Below the floor plate of a cleaning robot, the right side needs a trim that hides the chassis, takes knocks and carries a marker lamp.

Datums: the drive axle's line, the plate's underside (270 mm above the floor) and the body's side line, 232 mm from the middle at the axle and opening forward by 4.5 degrees.

- Cover from 128 mm behind the axle to 490 mm ahead.
- Follow three V recesses in the plate's edge: 14 mm deep at -108 and 201 mm, 22 mm deep at 403 mm.
- M5 threads in the plate's underside at -60, 150 and 335 mm, 15 mm inside the side line.
- Tyre: 200 mm in diameter, centred on the axle 100 mm above the floor; at the axle it stands 6 mm outside the side line.
- Lamp: snaps into a 10 mm hole, 32 mm behind the axle and 27 mm below the plate.
- Splashes and detergent. 300 a year.

One strip of 2 mm S235, laser-cut, folded and coated, can do all of this without a mould. Upright folds carry it through the three recesses, and they stiffen it against a push at its lower edge, though not along its length.

Three lips turn in under the plate and take four screws from below, so no screw shows. A lip can't be folded across an upright bend, so they stand only on straight runs: from -78 to 168 mm, from 250 to 354 mm and from 470 to 490 mm.

The third lip holds the front end against knocks. Without it, that end would hang free for 136 mm beyond the second lip, and its section there, 54 x 2 mm, has a modulus of 36 mm³, so a push of 235 x 36 / 136 = 62 N at the tip would bend it for good. With its top held, a push at its lower corner has to twist the strip. The steel yields in shear at 136 N/mm², and the section's modulus in twist is 54 x 2² / 3 = 72 mm³, so that takes 136 x 72 / 58 = 169 N, though the lip's short fold may take a slight set sooner. The plate's designer is asked for a fourth M5 thread, at 480 mm and 15 mm inside the side line.

The tyre reaches into the trim's plane, so the lower edge has to pass over it. It runs 58 mm below the plate, rises a little above the wheel, then drops to 119 mm below the plate just ahead of it. That lobe closes the gap in front of the tyre and stays about 9 mm clear of it.

CAD program (build123d, mm):

```python
"""Right belt: the trim on the robot's right. Origin on the floor under the axle, midway between the wheels; +x is the robot's right, +y forward, +z up."""

from math import atan2, cos, radians, sin, tan
from build123d import *

SIDE_X, TAPER = 232, 4.5  # half width at the axle; the sides open toward the front
SEAT_Z = 280  # top of the base plate
REAR_Y = -218
BASE_T = 10
UNDER_Z = SEAT_Z - BASE_T
BELT_T, BELT_LOW, BELT_OUT = 2, 212, 10
BELT_LINE = ((2, -128), (-12, -108, 2), (2, -90, 4), (2, 181, 4), (-12, 201, 2), (2, 238, 4), (2, 366, 4), (-20, 403, 2), (2, 462, 4), (2, 490))  # (out, along) on the side
BELT_ARCH = ((-52, BELT_LOW, 60), (8, 220, 100), (62, 195, 100), (100, 151, 14), (130, 151, 14), (170, BELT_LOW, 10))
BELT_FLANGES, BELT_SCREWS = ((-78, 168), (250, 354), (470, 490)), (-60, 150, 335, 480)  # the last of each holds the front end


def toward(azimuth, elevation=0):
    """Unit vector: azimuth from +x toward +y, elevation toward +z."""
    a, e = radians(azimuth), radians(elevation)
    return Vector(cos(a) * cos(e), sin(a) * cos(e), sin(e))


def trace(corners, inset=0.0, closed=True):
    """Lines and arcs through corners (u, v) or (u, v, radius), moved to their left by inset."""
    points = [Vector(c[0], c[1]) for c in corners]
    count, spots = len(points), []
    for k, point in enumerate(points):
        before = (point - points[k - 1] if k or closed else points[1] - point).normalized()
        after = (points[(k + 1) % count] - point if k < count - 1 or closed else before).normalized()
        turn = atan2(before.cross(after).Z, before.dot(after))
        left = Vector(-before.Y - after.Y, before.X + after.X).normalized()
        point = point + left * (inset / cos(turn / 2))
        radius = corners[k][2] if len(corners[k]) > 2 else 0
        radius = max(radius - inset * (1 if turn > 0 else -1), 0) if radius and abs(turn) > 1e-6 else 0
        reach, sag = radius * tan(abs(turn) / 2), radius * (1 / cos(turn / 2) - 1) * (1 if turn > 0 else -1)
        spots.append((point - before * reach, point + left * sag, point + after * reach))
    edges = []
    for k, (start, middle, end) in enumerate(spots):
        if (end - start).length > 1e-6:
            edges.append(Edge.make_three_point_arc(start, middle, end))
        if (k < count - 1 or closed) and (spots[(k + 1) % count][0] - end).length > 1e-6:
            edges.append(Edge.make_line(end, spots[(k + 1) % count][0]))
    return edges


def contour(corners, inset=0.0):
    """A face with rounded corners, set in all round by inset."""
    area = sum(a[0] * b[1] - a[1] * b[0] for a, b in zip(corners, [*corners[1:], corners[0]]))
    return Face(Wire(trace(corners if area > 0 else corners[::-1], inset)))


def band(corners, start, end):
    """The strip between start and end to the left of an open line: the section of bent sheet."""
    one, other = trace(corners, start, False), trace(corners, end, False)
    return Face(Wire([*one, Edge.make_line(one[-1] @ 1, other[-1] @ 1), *other[::-1], Edge.make_line(other[0] @ 0, one[0] @ 0)]))


def side_plane(side, out=0.0):
    """On the body's right (1) or left (-1) side: x runs forward on the right and rearward on the left, y up."""
    normal = toward(-TAPER if side > 0 else 180 + TAPER)
    return Plane(Vector(side * SIDE_X, 0, 0) + normal * out, x_dir=Vector(0, 0, 1).cross(normal), z_dir=normal)


def spot(origin, normal=(0, 0, 1), along=None):
    return Location(Plane(origin, x_dir=along, z_dir=normal))


def beside(side, out, along, z=0):
    """A point by its place on the body's side."""
    point = side_plane(1).from_local_coords((along, z, out))
    return Vector(side * point.X, point.Y, z)


UP = (0, 0, 1)
SIDES = (1, -1)
BELT_HOLES = [*[beside(side, -15, u) for u in BELT_SCREWS for side in SIDES], *[Vector(x, REAR_Y - BELT_OUT + 16, 0) for x in (-45, 45)]]
LAMPS = [spot(beside(side, BELT_T, -32, 243), side_plane(side).z_dir, side_plane(side).x_dir) for side in SIDES]


def holes(places, diameter, deep=400):
    if places:
        with Locations(*places):
            Hole(diameter / 2, deep)


def belt_flange(plane, start, end):
    """The lip that turns in under the base plate; plane's x points outward from the belt's face."""
    extrude(plane.offset(start) * band([(0, UNDER_Z - 5), (0, UNDER_Z, 4), (-26, UNDER_Z)], 0, BELT_T), end - start, plane.z_dir)


wall = side_plane(1)
with BuildPart() as belt:
    line = [(beside(1, out, u).X, beside(1, out, u).Y, *r) for out, u, *r in BELT_LINE]
    extrude(Plane.XY.offset(140) * band(line, 0, BELT_T), UNDER_Z - 4 - 140, UP)
    extrude(wall * contour([(-200, 130), (600, 130), (600, BELT_LOW), *BELT_ARCH[::-1], (-200, BELT_LOW)]), 60, both=True, mode=Mode.SUBTRACT)
    for start, end in BELT_FLANGES:
        belt_flange(Plane(beside(1, BELT_T, 0), x_dir=wall.z_dir, z_dir=-wall.x_dir), -end, -start)
    holes([(p.X, p.Y, UNDER_Z) for p in BELT_HOLES[:8:2]], 5.5, 3)
    holes(LAMPS[:1], 10, 3)

result = belt.part
```
